Each battery pack in a crawler's dry hull has to stay put when the vehicle is dropped, tilted or driven into a rock. This part holds one pack down and keeps it from moving sideways.

- The pack is 142 mm wide, 95 mm fore and aft and 68 mm high, and weighs 1.78 kg. Its lithium-ion cells are wrapped in thin plastic.
- Two seats with M4 threads lie on its centreline, 106 mm apart fore and aft. They stand 2 mm above the pack's top, and a soft pad fills that gap.
- The hull already stops the pack fore and aft.
- Over the pack, bosses under the hull's lid hang to 3 mm above the seats' level. Over the seats themselves 14 mm is free.
- Shock is taken as 3 g, or 52 N, upwards or to either side.
- 24 are needed a year, and the packs must come out for service.

Only 3 mm of height is free under the lid's bosses, so the part must be thin sheet. The screw heads reach 4.2 mm above the seats, but no boss hangs over them. 2 mm of 5052-H32 fits, bends without cracking, and is ample for 52 N.

The screws lie fore and aft while the pack needs holding sideways, so the blank is a cross. One arm, 118 mm long with 4.5 mm holes 106 mm apart, is screwed to the seats. The other crosses the pack and ends in two ears bent down 14 mm. The first 2 mm of each ear pass the pad, and the remaining 12 mm reach down the pack's sides. The ears are 143 mm apart inside, which leaves 0.5 mm on each side for a lining and for the strap to drop on easily.

Bare metal ears with square lower corners would be a hazard: a pack that shifts in its 0.5 mm could chafe through its wrap on them and short its cells. So the ears' lower corners are rounded to 4 mm and all edges are deburred. Each ear is then lined with 0.25 mm self-adhesive insulating sheet, which still leaves 0.25 mm on each side. The sheet covers the ear's inside and is folded round its lower edge and corners, with snips where it turns the corners.

Both arms are 30 mm wide, to spread the load on the pad. Laser cutting, two bends and a lining stuck on by hand need no special tool, and two screws free the pack.

CAD program (CadQuery, mm):

```python
"""Battery strap. A cross: screwed down fore and aft, with an ear bent down at each end of the pack."""

import cadquery as cq

CLEAR = {3: 3.4, 4: 4.5, 5: 5.5, 6: 6.6, 8: 9}  # ISO 273, medium
SIDES = (1, -1)  # aft, fore
PACK = (142, 95, 68)
STRAP_W = 30
STRAP_T = 2
STRAP_SPAN = 106
EAR_GAP, EAR_H, EAR_R = PACK[0] + 1, 14, 4  # the ears' insulating lining, 0.25 thick, is not drawn


def slab(w, l, r, z0, z1):
    return (
        cq.Workplane("XY", origin=(0, 0, z0))
        .box(w, l, z1 - z0, centered=(True, True, False))
        .edges("|Z")
        .fillet(r)
    )


def bent(w, h, r):
    return (
        cq.Workplane("XY", origin=(0, 0, -EAR_H))
        .box(w, STRAP_W, h, centered=(True, True, False))
        .edges("|Y and >Z")
        .fillet(r)
    )


strap = (
    bent(EAR_GAP + 2 * STRAP_T, EAR_H + STRAP_T, 2 * STRAP_T)
    .cut(bent(EAR_GAP, EAR_H, STRAP_T))
    .union(slab(STRAP_W, STRAP_SPAN + 12, 4, 0, STRAP_T))
    .faces(">Z")
    .workplane(origin=(0, 0, STRAP_T))
    .pushPoints([(0, s * STRAP_SPAN / 2) for s in SIDES])
    .hole(CLEAR[4], STRAP_T)
)
strap = strap.edges("|X and <Z").fillet(EAR_R)  # the ears' lower corners, to spare the pack's wrap

result = strap
```
